Inside the cover of a delivery robot, bars run crosswise between pairs of side rails, or of posts of the same section. They carry a projector, a joystick bracket, lamp leads, the cover's top and the foot of a lantern pole.

Requirements for one bar that serves in every place:
- It fits between rail faces 560 mm apart.
- The rails are 20 mm square with 6.2 mm slots and 1.6 mm lips. M5 x 12 screws come through them along the bar's axis, with their heads inside the slots.
- Attachments sit on its top, front or underside, at places that may change.
- The worst one takes 300 N down at mid-length, when somebody pulls on the lantern.
- Twelve a year.

Attachments on several faces, at places that may move, call for a slot along every side. A 20 x 20 slotted profile in 6063-T6 gives that with no drilled holes. It also matches the rails in height, so panels lie flat across both.

Strength is ample. The section's second moment is about 7,000 mm⁴. With 300 N in the middle of 560, the moment is 42 N m, which gives 60 MPa and a sag of about 2.3 mm.

The bar is sawn to 560 and butts against the rails. Each end has an M5 thread, 14 deep, in the profile's own core. The screw leaves 12 - 1.6 = 10.4 mm for it, so it never bottoms. No bracket takes up slot length or stands in the way.

Both ends are alike, so one saw stop and one tapping jig make all twelve, and no bar can be fitted the wrong way round.

The part in CadQuery (millimetres):

```python
"""Frame bar."""

import cadquery as cq

SIDE, SLOT, LIP, CAVITY, STRAIGHT, FLOOR, CORE, TAP, CORNER = 20, 6.2, 1.6, 11, 3.6, 6.1, 4.2, 5, 1.5
CORE_TAP = 14  # depth of the thread in a core
FRAME_X = 290


def mirrored(half):
    """An outline that is symmetric about x = 0, from its right half."""
    return [*half, *[(-x, y) for x, y in reversed(half)]]


length = 2 * FRAME_X - 20

groove = mirrored([
    (SLOT / 2, SIDE / 2),
    (SLOT / 2, SIDE / 2 - LIP),
    (CAVITY / 2, SIDE / 2 - LIP),
    (CAVITY / 2, SIDE / 2 - STRAIGHT),
    (CAVITY / 2 - FLOOR + STRAIGHT, SIDE / 2 - FLOOR),
])
slot = cq.Workplane("XY").polyline(groove).close().extrude(length)

rail = cq.Workplane("XY").rect(SIDE, SIDE).extrude(length).edges("|Z").fillet(CORNER)
for angle in (0, 90, 180, 270):
    rail = rail.cut(slot.rotate((0, 0, 0), (0, 0, 1), angle))

core = cq.Workplane("XY").circle(CORE / 2).extrude(length)
thread = cq.Workplane("XY").circle(TAP / 2).extrude(CORE_TAP)
rail = rail.cut(core).cut(thread).cut(thread.translate((0, 0, length - CORE_TAP)))

result = rail
```
